A 2.1 kg robot walks on hard, level floors and turns by sliding its feet. Give its hard plastic soles a quiet surface that grips. Each robot needs two, so 20,000 a year, and one design should do for left and right.

The sole's underside is flat. Datum: its long middle line and the ankle's cross line, with the toe at negative y. The area to cover is bounded by a smooth curve, the same on both sides, through these half widths: 0 at y -62, 18 at -60.5, 33 at -52, 39.5 at -36, 40.5 at -12 and 12, 39.5 at 34, 33 at 48.5, 18 at 55, 0 at 56.

Four screw wells, 5.2 mm across, open downward at x = ±24, y = -41 and 38. Service staff must reach the screws with the surface in place. The foot's height allows 1 mm for it.

Rubber gives grip and takes the click out of each step. A flat 1 mm sheet with an adhesive back uses exactly the height allowed, and a steel-rule die cuts outline and holes in one stroke.

The outline is that of the given area, drawn in by 0.5 mm all round. A pad slightly out of place then still doesn't overhang, where sliding would catch its edge and peel it.

Four 6 mm holes lie over the screw wells. They are 0.8 mm wider than the wells, so a driver passes without lifting the pad. Outline and holes are symmetrical about the long middle line, so the same cut piece fits both feet.

Grip for walking and sliding for turns pull against each other; the rubber grade has to be settled by trying it on real floors.

CAD program (CadQuery, mm):

```python
"""Sole pad."""

import math
import cadquery as cq

PAD = 1
FOOT_ROWS = [(0, -62, 0, -20, 2.5), (18, -60.5, 3, -19.5, 2.5), (33, -52, 6, -17, 2.6), (39.5, -36, 8, -12, 2.7), (40.5, -12, 8.5, -4, 2.8),
             (40.5, 12, 8.5, 5, 2.8), (39.5, 34, 8, 13, 2.8), (33, 48.5, 6, 18, 2.8), (18, 55, 3, 20, 2.8), (0, 56, 0, 20.5, 2.8)]
FOOT_SCREWS = [(x, y) for x in (-24, 24) for y in (-41, 38)]
PAD_HOLE = 6  # for the driver at the screws in the sole's wells


def drawn_in(points, inset):
    """The right half of a symmetric outline, drawn in by inset."""
    ring = [(-points[1][0], points[1][1]), *points, (-points[-2][0], points[-2][1])]
    way = inset * math.copysign(1, points[0][1] - points[-1][1])
    ring = [cq.Vector(x, y) for x, y in ring]
    along = [((b - a).normalized() + (c - b).normalized()).normalized() for a, b, c in zip(ring, ring[1:], ring[2:])]
    return [(x + way * t.y, y - way * t.x) for (x, y), t in zip(points, along)]


def contour(half):
    """A closed, symmetric curve through the points of its right half."""
    ring = [*half[::-1], *[(-x, y) for x, y in half[1:-1]]]
    return cq.Workplane("XY").spline(ring, periodic=True, parameters=list(range(len(ring) + 1)), makeWire=True)


pad = (
    contour(drawn_in([r[:2] for r in FOOT_ROWS], 0.5))
    .extrude(PAD)
    .cut(cq.Workplane("XY").pushPoints(FOOT_SCREWS).circle(PAD_HOLE / 2).extrude(PAD))
)

result = pad
```
